- Guides a 12 kg battery as it is dropped into a drone, carries it and holds it down. One guide stands on each side: 60,000 a year.
- Datum: battery's centre plane x 0, its middle y 0, z from the ground.
- Side beam: flat face at x 140, from z 551 to 624 at y 0 and rising 11.6° toward −y, drilled for M5 at z 560 and 615.
- Battery: underside z 402; side face at x 130 at z 648, drawing in 0.6° downward.
- Two keels on each side, at z 648 y 8 to 26 and −8 to −26, reach x 135.5; their faces draw in 0.6° downward too.
- Lid flange: top at z 678, edge at x 136.5.
- The battery may arrive 10 mm off line fore and aft.
- The hands that lift it must free it, with gloves and without tools.
- Dirt, rain, vibration.

Guiding, carrying and latching all happen on one face, so one moulding does all three. Glass-filled nylon is stiff enough for the ledge and still bends for the latch.

A 3 mm back plate lies on the beam and hangs 153 mm below it, stiffened by two rails. These stand outside the keels with 0.3 mm of play and flare by 10 mm at the top, which matches the worst aim. They follow the battery's taper, so it runs free until it is nearly home. A ledge reaches under the battery and takes half its weight, 59 N.

The latch is a tongue of the same plate, free above z 636. Its square nose grips the lid flange by 3.5 mm. Bent by 6° over 42 mm it moves 4.4 mm, and the strain is about 1.5 × 3 × 4.4 / 42² = 1.1%. A flared tab above it meets the thumb of the lifting hand.

CAD program (CadQuery, mm):

```python
"""Battery guide. For the right side: flared rails that close on the pack's keels, a ledge under it, and a square latch over its lid.
The hands that lift the pack push the latches' tabs outward with their thumbs."""

import math
import cadquery as cq

DRAFT = 1.5
WALL = 2  # mouldings and small castings
ROOT_R = WALL / 4
CLEAR = {3: 3.4, 4: 4.5, 5: 5.5, 6: 6.6, 8: 8.4}  # ISO 273 clearance holes
BEAM_X = 157
BEAM_W = 34
BATTERY_HALF_X = 130
BATTERY_BOTTOM, BATTERY_STEP, BATTERY_SEAM, BATTERY_TOP = 402, 648, 676, 698
BATTERY_COLLAR = 6.5
BATTERY_DRAFT = 0.6
KEEL_X = 135.5
KEEL_Y = (8, 26)
GUIDE_PLAY = 0.3
GUIDE_FLARE = 10
LATCH_GRIP = 3.5
LATCH_ROOT = 636
GUIDE_BOLTS = [(0, 615), (0, 560)]


def outline(points, radius):
    """Sketch of an anticlockwise polygon with round corners."""
    return cq.Sketch().polygon([*points, points[0]]).vertices().fillet(radius)


def rect(x0, x1, y0, y1, radius):
    return outline([(x0, y0), (x1, y0), (x1, y1), (x0, y1)], radius)


def inside_corners(piece, low, high, sharp=15):
    """The edges between two heights at which two faces of a piece meet in a notch, turning by more than sharp degrees."""
    solid = piece.solids().val()
    notches = []
    for edge in solid.Edges():
        if not low <= edge.Center().z <= high:
            continue
        middle = edge.positionAt(0.5)
        ways = [face.normalAt(middle).normalized() for face in edge.ancestors(solid, "Face").Faces()]
        a, b = ways[0], ways[-1]
        # beside a notch, a small step out of one face and into the other stays in the material
        if math.degrees(a.getAngle(b)) > sharp and solid.isInside(middle + (a - b) * 0.01):
            notches.append(edge)
    return notches


CROSS_HALF = BEAM_X - BEAM_W / 2
COLLAR_X = BATTERY_HALF_X + BATTERY_COLLAR


def taper(z):
    """How far the pack's sides have drawn in at a height."""
    return (BATTERY_STEP - z) * math.tan(math.radians(BATTERY_DRAFT))


GUIDE_HALF, GUIDE_TOP, LATCH_HALF, LATCH_Z = 30, 630, 11, BATTERY_SEAM + WALL + 0.1
LATCH_TAB = [(LATCH_Z + 14, 0), (LATCH_Z + 28, 7)]  # height, and how far it flares

back, bottom, knee, wide = CROSS_HALF, BATTERY_BOTTOM - 4, GUIDE_TOP - 28, GUIDE_HALF + GUIDE_FLARE

# profiles on the ZY plane are listed as (z, y); it faces the pack
edge = [(bottom, GUIDE_HALF), (knee - 2, GUIDE_HALF), (GUIDE_TOP - 2, wide), (GUIDE_TOP + 3, wide), (LATCH_ROOT, LATCH_HALF), (LATCH_TAB[0][0] + 0.1, LATCH_HALF)]
rail = [(z, KEEL_Y[1] + GUIDE_PLAY - taper(z) + flare) for z, flare in ((bottom + 2, 0), (knee, 0), (GUIDE_TOP, GUIDE_FLARE))]
wedge = [(back - 2, bottom + 2), (back - 2, GUIDE_TOP), *((KEEL_X + GUIDE_PLAY - taper(z), z) for z in (knee, bottom + 2))]

# behind the keels
rib = (
    cq.Workplane("ZY", origin=(back - 3, 0, 0))
    .placeSketch(rect(bottom + 2, knee + 10, 15.3, 17.7, 1))
    .extrude(5, taper=1)
)
wedges = (
    cq.Workplane("XY", origin=(back - 3, 0, bottom))
    .box(2, 40, GUIDE_TOP - bottom, centered=(False, True, False))
    .union(rib)
    .union(rib.mirror("XZ"))
)
wedges = wedges.newObject(inside_corners(wedges, bottom, GUIDE_TOP)).fillet(ROOT_R)
wedges = wedges.intersect(cq.Workplane("XZ").polyline(wedge).close().extrude(19, both=True))

# rails, trimmed to the pack's side
side_rail = (
    cq.Workplane("ZY", origin=(back - 3, 0, 0))
    .placeSketch(outline([*rail, *((z, y + 2.7) for z, y in reversed(rail))], 0.8))
    .extrude(back - BATTERY_HALF_X, taper=0.6)
)
pack = (
    cq.Workplane("XZ")
    .polyline([(100, bottom), *((BATTERY_HALF_X + 0.6 - taper(z), z) for z in (bottom, LATCH_Z)), (100, LATCH_Z)])
    .close()
    .extrude(50, both=True)
)
guide = side_rail.union(side_rail.mirror("XZ")).cut(pack)

# back plate and ledge
plate = [*((z, -y) for z, y in edge), *reversed(edge)]
plate_sketch = (
    cq.Sketch()
    .polygon([*plate, plate[0]])
    .vertices("not >X")
    .fillet(3)
    .reset()
    .vertices(">X")
    .fillet(0.6)
)
guide = guide.union(cq.Workplane("ZY", origin=(back, 0, 0)).placeSketch(plate_sketch).extrude(3, taper=DRAFT))
guide = guide.union(
    cq.Workplane("ZY", origin=(back - 3, 0, 0))
    .placeSketch(rect(bottom + 0.3, BATTERY_BOTTOM + 0.1, 0.6 - GUIDE_HALF, GUIDE_HALF - 0.6, 1.5))
    .extrude(back - 3 - (BATTERY_HALF_X - 18), taper=0.6)
)
roots = [
    e
    for e in inside_corners(guide, BATTERY_BOTTOM, LATCH_Z)
    if not (e.Center().z < BATTERY_BOTTOM + 1 and abs(e.Center().y) > KEEL_Y[1])  # not the ledge's ends
]
guide = guide.newObject(roots).fillet(ROOT_R)
guide = guide.union(wedges)

# latch
reach = back - 3 - (COLLAR_X - LATCH_GRIP)
latch = (
    cq.Workplane("ZY", origin=(back - 3, 0, 0))
    .placeSketch(
        rect(LATCH_Z, LATCH_Z + 12, -9, 9, 0.6),
        rect(LATCH_Z + 0.04, LATCH_Z + 2, -8.8, 8.8, 0.6).moved(cq.Location(cq.Vector(0, 0, reach))),
    )
    .loft(ruled=True)
)
guide = guide.union(latch)
guide = guide.newObject(inside_corners(guide, LATCH_Z - 1, BATTERY_TOP + 20)).fillet(ROOT_R)

# tab
tab = (
    cq.Workplane("XY")
    .placeSketch(
        *(
            rect(back - 3 + flare, back + flare, 1 - LATCH_HALF, LATCH_HALF - 1, 0.6).moved(cq.Location(cq.Vector(0, 0, z)))
            for z, flare in LATCH_TAB
        )
    )
    .loft(ruled=True)
)
guide = guide.union(tab)

bolts = (
    cq.Workplane("YZ", origin=(back - 3, 0, 0))
    .pushPoints(GUIDE_BOLTS)
    .circle((CLEAR[5] + 0.2) / 2)
    .extrude(3, taper=DRAFT)
)
guide = guide.cut(bolts)

result = guide
```
